The powered lid of a delivery robot swings on two upright plates inside the front of the body. This is the left one, 50 a year. Positions are behind and above the hinge axis.

- Frame rail, 20 mm high: its centre is 280 below the axis and its front end 16 behind. The plate lies against the rail's inner face, on M5 bolts 27 and 67 behind.
- Hinge pin on the axis and a stop pin 27 behind, 32.2 up. Both have 10 mm spigots and M5 screws, and stand inward.
- The lid actuator's foot bar, 16 mm, ends on the plate 52 behind and 222 below, with an M6 screw. It is steel, 278 long between the two plates, and carries the actuator at its middle.
- The plastic rim rests on the plate 49.6 above the axis. Two M4 screws hold it, 27 and 67 behind and 17 outboard of the rail's inner face.
- The actuator pushes or pulls with up to 700 N, shared by two plates.
- Damp air.

Actuator foot and hinge pin sit on the same plate, so the 350 N per side closes within it and never reaches the plastic rim. Stress is small in the pin's hole: 350 N / (10 x 3 mm) = 12 MPa. The web sees more, because the foot bar (I = 3217 mm4) bends under 700 N and tilts its ends by up to 700 x 278² / (16 x 210,000 x 3217) = 0.005 rad. Following that over the 48 mm down to the rail bends the plate to at most about 2 x 210,000 x 3 x 0.005 / 48 = 130 MPa, little over half of the 235 MPa at which S235 yields. Stiffness matters more, since the plate stands 340 mm high and the pins hang off one face. Steel is three times as stiff as aluminium at the same 3 mm, so I take S235, zinc plated.

It is laser-cut and folded once. The web is 64 mm wide and starts flush with the rail's end. A nose reaches 28 mm further forward to carry the hinge pin. At the top, a flange turns outward under the rim, with 5.4 mm holes for clinch nuts, so the rim is screwed down from above. These nuts settle the grade of steel: common ones press home only in sheet up to 80 HRB, about 500 MPa tensile. S355 runs to 630 MPa, so they might not seat in it. S235, at 360 to 510 MPa, is soft enough and just as stiff.

Both pin holes are reamed to 10 mm, because they set the lid's axis and its open angle.

The part in CadQuery (millimetres):

```python
"""Left hinge cheek, drawn where it stands in the robot: x runs rearward, z up from the ground, and the left side is -y from the middle plane. The hinge axis is at x = -352, z = 664."""

import math
import cadquery as cq

BELLY_Z = 288
RIM_Z = 716
PAN_WALL = 3
RIM_WALL = 2.4
SHEET, BEND_R = 3, 3  # sheet thickness and inside bend radius; S235, as S355 can be too hard for the clinch nuts
FRAME_Y = 152
DECK_Z = BELLY_Z + PAN_WALL
PROFILE = 20
LEG_LEN = 80
DECK_TOP = DECK_Z + SHEET
RAIL_Z = DECK_TOP + LEG_LEN + PROFILE / 2
HINGE_X = -352
HINGE_Z = 664
LID_RANGE = 70
CHEEK_Y, CHEEK_X, CHEEK_FLANGE, CHEEK_BOLTS = FRAME_Y - PROFILE / 2 - SHEET, (-336, -272), 171, (-325, -285)
NECK_W = 20
NECK_LEG = -38
HINGE_PIN_D = 8
PIN_SPIGOT = 10
STOP_ALONG = 40
FOOT_X = -300
FOOT_Z = 442
COVER_SCREW_Y = 159
RIM_UNDER = RIM_Z - RIM_WALL
CLEAR = {2.5: 2.7, 3: 3.4, 4: 4.5, 5: 5.5, 6: 6.6, 8: 9, 10: 11}
CLINCH = {4: (5.4, 7.9, 2), 5: (6.4, 8.7, 2), 6: (8.7, 11, 4)}  # shank, body, height


def sin(a):
    return math.sin(math.radians(a))


def cos(a):
    return math.cos(math.radians(a))


def polar(r, a):
    return cq.Vector(r * cos(a), r * sin(a))


COVER_SCREWS = [(x, -COVER_SCREW_Y) for x in CHEEK_BOLTS]
LEG_W = NECK_W - 2
LID_STOP = cq.Vector(HINGE_X, HINGE_Z) + polar(STOP_ALONG, NECK_LEG + LID_RANGE) + polar((LEG_W + HINGE_PIN_D) / 2, NECK_LEG + LID_RANGE + 90)
CHEEK_PINS = [(HINGE_X, HINGE_Z), (LID_STOP.x, LID_STOP.y)]

front, rear = CHEEK_X
foot, knee = RAIL_Z - PROFILE / 2, RIM_UNDER - 20
inner, outer = -CHEEK_Y, -CHEEK_Y - SHEET
bend_y, bend_z = outer - BEND_R, RIM_UNDER - SHEET - BEND_R

web = (
    cq.Workplane("XZ", origin=(0, inner, 0))
    .polyline([(front, foot), (rear, foot), (rear, knee), (front, knee), (HINGE_X - 12, HINGE_Z + 9), (HINGE_X - 12, HINGE_Z - 10), (front, HINGE_Z - 80)])
    .close()
    .extrude(SHEET)
    .edges("|Y").edges("<X").fillet(8)
    .pushPoints([(FOOT_X, FOOT_Z)]).circle(3.1).cutBlind(SHEET)
    .pushPoints([(x, RAIL_Z) for x in CHEEK_BOLTS]).circle(CLEAR[5] / 2).cutBlind(SHEET)
)

flange = (
    cq.Workplane("YZ", origin=(front, 0, 0))
    .moveTo(outer, knee)
    .lineTo(outer, bend_z)
    .tangentArcPoint((bend_y, RIM_UNDER - SHEET), relative=False)
    .lineTo(-CHEEK_FLANGE, RIM_UNDER - SHEET)
    .lineTo(-CHEEK_FLANGE, RIM_UNDER)
    .lineTo(bend_y, RIM_UNDER)
    .tangentArcPoint((inner, bend_z), relative=False)
    .lineTo(inner, knee)
    .close()
    .extrude(rear - front)
)

pin_holes = cq.Workplane("XZ", origin=(0, inner, 0)).pushPoints(CHEEK_PINS).circle(PIN_SPIGOT / 2).extrude(SHEET)
clinch_holes = cq.Workplane("XY", origin=(0, 0, RIM_UNDER)).pushPoints(COVER_SCREWS).circle(CLINCH[4][0] / 2).extrude(-SHEET)

result = web.union(flange).cut(pin_holes).cut(clinch_holes)
```
